A mains-powered bench robot needs a panel for its rear sockets and fan, 400 a year. It lies in a recess of the cast base and must not stand proud of it.

Datum: x from the machine's middle, z from the bench.

- Recess: x ±191, z 27 to 116, upper corners of radius 7; 4 mm deep at the bottom, 1.7 at the top. Its floor is open over x ±174, z 38 to 106, for the sockets and the fan; the panel rests on the rim around that. M4 threads at x ±184, z 45 and 99.
- Mains inlet: centre (145, 72), cut-out 27.5 x 47.5, M3 screws 40 apart across.
- 37-pin D-sub: (72, 92), shell behind the panel 57.7 x 10.7, M3 screws 63.5 apart.
- Two round sockets, 16 mm thread: x -50 and -80, z 72.
- Fan, 60 mm square, blowing out: (-138, 72), M4 screws on a 50 mm square.
- Earth screw, M4: (106, 68).

Plugs are pushed in by hand. Any metal must be earthed.

Since the recess is only 1.7 mm deep at its top, the panel is 1.5 mm thick. Steel at that thickness stands up to plugs pushed in by hand. It is laser cut and powder coated, with the earth point masked.

- **Outline:** 380 x 86 mm with 7 mm corners, 1 mm clear of the recess at sides and top.
- **D-sub:** the cut-out is 59.3 x 11.8 mm. A separate 3.4 mm screw hole would leave a web of 0.4 mm beside it, so each screw gets a slot that opens into the cut-out.
- **Round sockets:** 16.2 mm holes.
- **Fan:** seven upright slots, 4 mm wide at 7 mm pitch, 34 to 54 mm long to follow the fan's round mouth. They open about 1,250 mm² and keep fingers from the blades. Four 4.5 mm holes hold the fan.

The part in build123d (millimetres):

```python
"""Rear panel."""

from build123d import *

WINDOW_R = 7
PANEL_SEAT, PANEL_T, PANEL_HALF, PANEL_BOTTOM, PANEL_TOP = 254, 1.5, 190, 29, 115  # rear panel
PANEL_SCREWS = [(x, z) for x in (-184, 184) for z in (45, 99)]
DSUB9_SCREWS = 25
DSUB37_SCREWS = 63.5
DSUB_BACK, DSUB_BACK_H = {DSUB9_SCREWS: 19.3, DSUB37_SCREWS: 57.7}, 10.7  # their rear shells, to IEC 60807-3
DSUB_ROOM = (1.6, 1.1)  # their cut-outs are so much wider and higher
PANEL_EARTH = (106, 68)
INLET_AT, INLET_CUT, INLET_SCREWS = (145, 72), (27.5, 47.5), 40  # IEC C14
IO_AT, ROUND_SOCKETS, ROUND_THREAD = (72, 92), [(-50, 72), (-80, 72)], 16  # DC-37 and GX16
FAN_AT = (-138, 72)
FAN_SCREWS = 50
FAN_SLOTS = [(k * 7, length) for k, length in zip(range(-3, 4), (34, 46, 52, 54, 52, 46, 34))]
VENT_W = 4
CLEAR = {3: 3.4, 4: 4.5, 5: 5.5, 6: 6.6}
REAR_FACE = PANEL_SEAT + PANEL_T


def square(x, y):
    return [(a * x / 2, b * y / 2) for a in (-1, 1) for b in (-1, 1)]


PANEL_CUTS = [
    (CLEAR[4], [*PANEL_SCREWS, PANEL_EARTH] + [(FAN_AT[0] + x, FAN_AT[1] + z) for x, z in square(FAN_SCREWS, FAN_SCREWS)]),
    (CLEAR[3], [(INLET_AT[0] + side * INLET_SCREWS / 2, INLET_AT[1]) for side in (-1, 1)]),
    (ROUND_THREAD + 0.2, ROUND_SOCKETS)]
CUTTER_R = 1.6


def face_of(outline):
    with BuildSketch() as sketch:
        Polygon(*[corner[:2] for corner in outline], align=None)
        for u, v, *radius in outline:
            if radius and radius[0]:
                fillet(sketch.vertices().sort_by_distance((u, v, 0))[0], radius[0])
    face = sketch.face()
    return face if face.normal_at().Z > 0 else -face


def oblong(u0, u1, v0, v1, radius=0):
    return [(u0, v0, radius), (u1, v0, radius), (u1, v1, radius), (u0, v1, radius)]


def mirrored(half, about=0):
    """An outline from its half, mirrored in v = about."""
    return [(u, about + v, *rest) for u, v, *rest in half] + [(u, about - v, *rest) for u, v, *rest in reversed(half)]


def dsub_cut(screws, x, y):
    """A D-sub's cut-out, with an open slot for each screw."""
    half, high, slot = (DSUB_BACK[screws] + DSUB_ROOM[0]) / 2, (DSUB_BACK_H + DSUB_ROOM[1]) / 2, CLEAR[3] / 2
    end = screws / 2 + slot
    return mirrored([(x - end, slot, CUTTER_R), (x - half, slot), (x - half, high, 1), (x + half, high, 1), (x + half, slot), (x + end, slot, CUTTER_R)], y)


PANEL_OUTLINE = oblong(-PANEL_HALF, PANEL_HALF, PANEL_BOTTOM, PANEL_TOP, WINDOW_R)
PANEL_WINDOWS = {"inlet": oblong(*[at + side * size / 2 for at, size in zip(INLET_AT, INLET_CUT) for side in (-1, 1)], 1), "I/O socket": dsub_cut(DSUB37_SCREWS, *IO_AT)}

with BuildPart() as panel:
    with BuildSketch(Plane.XZ.offset(-REAR_FACE)):
        add(face_of(PANEL_OUTLINE))
        for d, centres in PANEL_CUTS:
            with Locations(*centres):
                Circle(d / 2, mode=Mode.SUBTRACT)
        add([face_of(window) for window in PANEL_WINDOWS.values()], mode=Mode.SUBTRACT)
        for x, length in FAN_SLOTS:
            with Locations((FAN_AT[0] + x, FAN_AT[1])):
                SlotOverall(length, VENT_W, rotation=90, mode=Mode.SUBTRACT)
    extrude(amount=PANEL_T)

result = panel.part
```
